A micro servo moves the left aileron and must come out of the wing with its cover, from below. Please design that cover. Datum: servo shaft x = 0 (forward), arm's mid-plane y = 0 (outward).

- Opening in the 2 mm lower skin: x = -25.3 to 15.3, y = -44.3 to 4.8, corner radius 3.3 mm. The surface is flat here, rises 2° towards the rear, and lies 9.3 mm below the shaft at x = 0.
- Screw bosses inside the wing for 2.2 mm screws: (-20, -4) and (2, -40).
- Servo: case from x = -16.7 to 6.1, 12.2 mm thick; fixing holes for M2 at x = -19.3 and 8.7, at shaft height; lugs seat at y = -15.5.
- The 24 mm arm, 2 mm thick, hangs down through the cover and swings at least 30° each way.

The servo gives 0.2 N m, so the rod pulls 8.3 N. Outdoor use; five a year.

Cover and servo mount have to be one piece, so that two screws release both. A flat plate with upright posts is awkward to cut from sheet, and at five a year no mould pays. Nylon powder printing makes it whole.

The plate is 2 mm thick like the skin, follows its 2° slope and leaves a 0.3 mm gap all round. Two posts, 5.1 x 3 mm, rise from it to just above the shaft line, 0.2 mm clear of the servo's case. M2 bolts pass through them into nuts.

The servo's bolts pass the rod's 8.3 N to the posts about 7 mm above their roots, and the arm stands 15.5 mm to one side. Bending both ways adds up to roughly 7 MPa, low for nylon.

The arm's slot is 26 x 5 mm. At the skin, 30° of swing needs about 9 mm each side of the shaft, and the slot gives 13. Only 2 mm of plate remains outboard of it. Both cover screws sit in 0.5 mm recesses.

CAD program (FreeCAD, mm):

```python
"""Left servo hatch. Here x and z count from the wing's nose: the servo's shaft lies at x = -77, z = -1.5. y is the brief's."""

import math
import FreeCAD as App
import Part
from FreeCAD import Vector

SHEETING = 2
PRINT_PLAY = 0.2
M2_CLEAR = 2.2
WING_LOWER = ((6, 32), (24, 9), (130, -2))
LAND = 3  # straight between two arcs
WING_DEPTH = 231
BLADE = 2
SERVO_BODY = (-6.1, 16.7)
SERVO_HOLES = (-8.7, 19.3)
SPLINE_TOP = 14.5
ARM_PLANE = SPLINE_TOP + BLADE / 2
ARM_SLOT, SERVO_POST = (26, 5), 3
SERVO_HATCH = (-25, 15, -44, 4.5)
HATCH_SCREWS = ((-20, -4), (2, -40))
WING_SERVO = (-77, -1.5)
SIDES = (1, -1)  # front post, rear post
Y = Vector(0, 1, 0)
Z = Vector(0, 0, 1)


def sin(a):
    return math.sin(math.radians(a))


def cos(a):
    return math.cos(math.radians(a))


def tan(a):
    return math.tan(math.radians(a))


def run(x, z, heading, *legs):
    """A leg is a straight's length, or an arc's (radius, angle)."""
    path = [(x, z, heading)]
    for leg in legs:
        if isinstance(leg, tuple):
            radius, after = leg[0], heading + leg[1]
            x, z, heading = x + radius * (sin(after) - sin(heading)), z - radius * (cos(after) - cos(heading)), after
        else:
            x, z = x + leg * cos(heading), z + leg * sin(heading)
        path.append((x, z, heading))
    return path


def flank(arcs, depth):
    legs, slope = [], 90
    for radius, after in arcs:
        legs, slope = [*legs, (radius, slope - after), LAND], after
    path = run(0, 0, 90, *legs[:-1])[1:]
    x, z, heading = path[-1]
    return [*path, (-depth, z + (x + depth) * tan(slope), heading)]


def inset(path, by):
    return [(x - by * sin(h), z + by * cos(h), h) for x, z, h in path]


# The hatch lies wholly in the lower sheet's rear straight
STRAIGHT = [(x, -z, 180 - h) for x, z, h in flank(WING_LOWER, WING_DEPTH)][:-3:-1]


def height(x, by=0):
    """Bottom of the section at x."""
    x0, z0, heading = inset(STRAIGHT, by)[0]
    return z0 + (x - x0) * tan(heading)


def hatch_seats(servo_x):
    return [Vector(servo_x + x, y, round(height(servo_x + x) + 0.5, 1)) for x, y in HATCH_SCREWS]


def block(x0, x1, y0, y1, z0, z1):
    corner = Vector(min(x0, x1), min(y0, y1), min(z0, z1))
    return Part.makeBox(abs(x1 - x0), abs(y1 - y0), abs(z1 - z0), corner)


def barrel(d, start, direction, length):
    return Part.makeCylinder(d / 2, length, start, direction)


def hatch_outline(x, y):
    """A servo hatch's outline, drawn out through the section."""
    x0, x1, y0, y1 = SERVO_HATCH
    outline = block(x + x0, x + x1, y + y0, y + y1, -30, 0)
    return outline.makeFillet(3, [e for e in outline.Edges if e.BoundBox.ZLength > 29])


def arm_slot(x):
    length, width = ARM_SLOT
    r = width / 2
    c = length / 2 - r
    z = -30
    wire = Part.Wire([
        Part.LineSegment(Vector(x - c, -r, z), Vector(x + c, -r, z)).toShape(),
        Part.Arc(Vector(x + c, -r, z), Vector(x + c + r, 0, z), Vector(x + c, r, z)).toShape(),
        Part.LineSegment(Vector(x + c, r, z), Vector(x - c, r, z)).toShape(),
        Part.Arc(Vector(x - c, r, z), Vector(x - c - r, 0, z), Vector(x - c, -r, z)).toShape(),
    ])
    return Part.Face(wire).extrude(Z * 30)


def servo_hatch(x, v):
    seat = -ARM_PLANE
    section = STRAIGHT + inset(STRAIGHT, SHEETING)[::-1]
    points = [Vector(px, -60, pz) for px, pz, _ in section]
    sheet = Part.Face(Part.makePolygon(points + points[:1])).extrude(Y * 80)
    part = sheet.common(hatch_outline(x, 0))
    for hole, body, side in zip(SERVO_HOLES, SERVO_BODY, SIDES):
        post = block(x - body + side * PRINT_PLAY, x - hole + side * 2.7, seat - SERVO_POST, seat, height(x - hole, SHEETING / 2), v + 3.5)
        part = part.fuse(post)
        part = part.cut(barrel(M2_CLEAR + PRINT_PLAY, Vector(x - hole, seat, v), -Y, SERVO_POST))
    part = part.cut(arm_slot(x))
    for point in hatch_seats(x):
        part = part.cut(barrel(4.8, point, -Z, SHEETING))
        part = part.cut(barrel(2.4, point, Z, SHEETING + 1))
    return part.removeSplitter()


result = servo_hatch(*WING_SERVO)
Part.show(result)
```
